This axle carries a track's idler wheel and also clamps it at any place along a slot in the hull's 6 mm wall: outside the wall lies a 6 mm plate with a 16.2 mm hole and a 21 mm seal seat, inside it an 8 mm plate with an M16 nut 13 mm high, and the clamp must be worked from the axle's outer end. The idler's two bearings of 20 mm bore have outer faces 54 mm apart, centred 84 mm from the wall's outer face, and its turning screw heads come within 22 mm of the wall from 27 mm radius outward. Track pull reaches 3.2 kN at the idler's middle, in mud, and 120 are made a year.

The pull acts 78 mm from the outer plate: 250 N m. An M16 stud can't take that in bending, so a wide foot must stay flat on the plate.

The foot is 58 mm across and bears from 21 to 57 mm. Oiled, with friction of 0.12, 200 N m gives 200 / (0.32 + 28 × 0.12) = 54 kN. It lifts only at 54 × 8.1 = 440 N m. At 8 mm thick it passes the screw heads by about 7 mm.

That preload puts 395 MPa into the thread's 13.2 mm relief, above S355's yield. Hence 42CrMo4, turned from bar bought quenched and tempered. The relief lies short of the nut, so the whole nut bears.

Beyond the foot a cone leads to a 28 mm shank, then a 19.99 mm journal with a circlip groove. A 17 mm hexagon is milled on the end for the spanner.

CAD program (build123d, mm):

```python
"""Idler axle. Screws into the yoke's nut, so that its hexagon clamps the tensioner from outside."""

from build123d import *

tub_x = 245
wall_t = 6
track_x = 329
disc_inner, disc_outer, dish_depth = 32, 72, 16  # from the track's middle
dish_floor = disc_outer - dish_depth
end_play = 0.2
B6204 = (20, 47, 14, 28.6)
PITCH = {3: 0.5, 4: 0.7, 5: 0.8, 6: 1, 8: 1.25, 10: 1.5, 12: 1.75, 16: 2}
WELD_NUT = (24, 13, 18.8, 1.4)  # DIN 929 M16: flats, height, pilot, its height
SHAFT_CLIP = {15: (14.3, 1.1, 1, 2.2, 3.6), 20: (19, 1.3, 1.2, 2.6, 4)}  # DIN 471: groove, its width, thickness, width at the back, lugs
spool_spigot = 5
spool_half = disc_inner - spool_spigot  # to the bearings' outer faces
slider_t = 6
yoke_t = 8
axle_foot, axle_hex = (58, 8), (17, 14)  # the foot is wide enough to stay flat on the slider under the track's pull


def outline(points):
    """A polygon where its points are, facing up."""
    area = sum(a[0] * b[1] - b[0] * a[1] for a, b in zip(points, points[1:] + points[:1]))
    return Face(Wire.make_polygon(points if area > 0 else points[::-1]))


def turned(*profile):
    """A revolve about z of (diameter, z) corners; a third number chamfers that corner."""
    corners = [Vector(p[0] / 2, p[1]) for p in profile]
    points = []
    for k, (p, here) in enumerate(zip(profile, corners)):
        ends = (corners[k - 1], corners[(k + 1) % len(corners)])
        points += [here + (end - here).normalized() * p[2] for end in ends] if len(p) > 2 else [here]
    with BuildPart() as part:
        with BuildSketch(Plane.XZ):
            add(outline([(p.X, p.Y) for p in points]))
        revolve(axis=Axis.Z)
    return part.part


def stud(d, shoulder, end, land=0):
    """Profile of a threaded end with its relief, from the shoulder to the axis; a land centres the washer."""
    way, root = (1 if end > shoulder else -1), d - round(1.4 * PITCH[d], 1)
    relief = shoulder + way * (3 if d < 16 else 4)
    neck = shoulder + way * land
    return [*[(d, shoulder), (d, neck)] * bool(land), (root, neck), (root, relief), (d, relief), (d, end, round(0.7 * PITCH[d], 1)), (0, end)]


def clip_groove(d, face):
    """Profile of a circlip's groove in a journal, rising from the face that the clip holds."""
    root, width = SHAFT_CLIP[round(d)][:2]
    return [(d, face), (root, face), (root, face + width), (d, face + width)]


post_reach = track_x - tub_x
clip_z = post_reach + spool_half + end_play
idler_axle_len = post_reach + dish_floor
idler_stud = -(wall_t + yoke_t + WELD_NUT[1] + 4)


def idler_axle_blank():
    """z = 0 at the outside of the wall. The thread's relief lies between the wall and the nut, so that the whole nut bears."""
    journal, start, neck, (foot, rise) = B6204[0] - 0.01, post_reach - spool_half, -wall_t - 2, axle_foot
    return turned(*stud(16, neck, idler_stud)[::-1], (16, neck), (16, slider_t), (foot, slider_t, 0.5), (foot, slider_t + rise), (28, slider_t + 2 * rise),
                  (28, start, 0.3), (journal, start), *clip_groove(journal, clip_z), (journal, idler_axle_len, 1), (0, idler_axle_len))


flats, length = axle_hex
with BuildPart() as part:
    add(idler_axle_blank())
    with BuildSketch(Plane.XY.offset(idler_axle_len - length)):
        Circle(B6204[0])
        RegularPolygon(flats / 2, 6, major_radius=False, mode=Mode.SUBTRACT)
    extrude(amount=length, mode=Mode.SUBTRACT)

result = part.part
```
